- Roof over a mobile robot's electronics and floor of its wet module. Datum: centre, x forward, mm.
- Below: M8 posts (±155, ±155).
- Above: rods on M6 screws from below (±113, ±113); lifting grips, M5 (±55, ±234); scanner foot, three 3.5 mm screws from below, radius 25 about (230, 0), at 60°, 180° and 300°; its hood, M4 (170, ±33).
- A plastic drip tray is bedded on it. The tray's well hangs through: inside x −244 to −72, 120 wide, corners of radius 18, 3 mm wall, 3 mm rounding at the edge.
- Sealed glands: M16 (−150, 100), (−105, 150), (165, −75), (230, 0); M20 (−150, −104).
- Loads: 16 L of liquid; the full robot, 700 N, lifted by both grips.
- Room: 538 bore. Disinfectant splashes. 200 a year.

Glands and grips screw directly into this plate, so thread depth sets the thickness: 6 mm gives M5 more than one diameter and the M16 and M20 glands four turns.

Strength comes with it. Lifting puts 350 N on each side, 234 mm from the middle. The base hangs on the posts, but the wet module stands between them and bends the plate more. Were all the weight at the middle, the worst case, it would be 82 N m. Of the 310 mm between the posts, the well's opening leaves 221 mm. That section is 221 × 6²/6 = 1,326 mm³, and the stress at most 62 MPa, a third of the 190 MPa or so at which 5052-H32 yields.

In steel the plate would weigh about 9.4 kg, high in the robot; in aluminium it is 3.2 kg. Grade 5052, anodised, also stands splashes. It is laser cut, then drilled and tapped in a jig.

The opening for the well is 6 mm larger all round than the well's inside: 3 mm for its wall and 3 mm for the rounding, so the tray lies flat. A disc of 534 mm leaves 2 mm to the cover.

The model, in FreeCAD:

```python
"""Deck."""

import math
import FreeCAD as App
import Part
from FreeCAD import Vector

SIDES = (1, -1)  # left, right
CORNERS = [(1, 1), (1, -1), (-1, 1), (-1, -1)]
CLEAR = {3: 3.4, 4: 4.5, 5: 5.5, 6: 6.6, 8: 9}  # clearance holes, ISO 273 medium


def sin(degrees):
    return math.sin(math.radians(degrees))


def cos(degrees):
    return math.cos(math.radians(degrees))


def polar(radius, degrees):
    return radius * cos(degrees), radius * sin(degrees)


def square(x, y, about=(0, 0)):
    """Four points, x and y to each side of a centre."""
    return [(about[0] + i * x, about[1] + j * y) for i, j in CORNERS]


HANDLE_SCREW_X = 55
GRIP_Y = 234
TURRET_X = 230
FOOT_SCREW_R = 25
FOOT_SCREW_TURN = 60
HOOD_SCREW = (170, 33)
THIRDS = (0, 120, 240)
DECK_R = 267
DECK_T = 6
POSTS = square(155, 155)
DECK_WAYS = {"stop": (-150, 100), "atomizer": (-105, 150), "screen": (165, -75), "lidar": (TURRET_X, 0)}
DECK_GLAND, BAY_GLAND, BAY_WAY = (16, 19, 23), (20, 25, 27), (-150, -104)  # thread, across flats, height
RODS = square(113, 113)
DRIP_T = 3
DRIP_BLEND = 3
GUTTER_W = 148
GUTTER_R = 32
WELL_BACK = -244
WELL_FRONT = -72
WELL_LEDGE = 14
WELL_W = GUTTER_W - 2 * WELL_LEDGE


def well(height, grow=0):
    box = Part.makeBox(
        WELL_FRONT - WELL_BACK + 2 * grow,
        WELL_W + 2 * grow,
        height,
        Vector(WELL_BACK - grow, -WELL_W / 2 - grow, 0),
    )
    uprights = [e for e in box.Edges if e.BoundBox.ZLength > height / 2]
    return box.makeFillet(GUTTER_R - WELL_LEDGE + grow, uprights)


def drill_through(part, holes):
    """Cuts holes, given as {diameter: points}, through the deck."""
    drills = [
        Part.makeCylinder(d / 2, DECK_T + 2, Vector(x, y, -1))
        for d, points in holes.items()
        for x, y in points
    ]
    return part.cut(drills)


HANDLE_SCREWS = square(HANDLE_SCREW_X, GRIP_Y)
FOOT_SCREWS = [(TURRET_X + x, y) for x, y in (polar(FOOT_SCREW_R, FOOT_SCREW_TURN + angle) for angle in THIRDS)]
HOOD_SCREWS = [(HOOD_SCREW[0], side * HOOD_SCREW[1]) for side in SIDES]
DECK_TAPS = {4: HOOD_SCREWS, 5: HANDLE_SCREWS, DECK_GLAND[0]: [*DECK_WAYS.values()], BAY_GLAND[0]: [BAY_WAY]}
DECK_DRILLED = {4: FOOT_SCREWS}

deck = Part.makeCylinder(DECK_R, DECK_T)
deck = deck.cut(well(DECK_T, DRIP_T + DRIP_BLEND))
deck = drill_through(deck, {CLEAR[8]: POSTS, CLEAR[6]: RODS, **DECK_DRILLED})
deck = drill_through(deck, DECK_TAPS)

result = deck
Part.show(result)
```
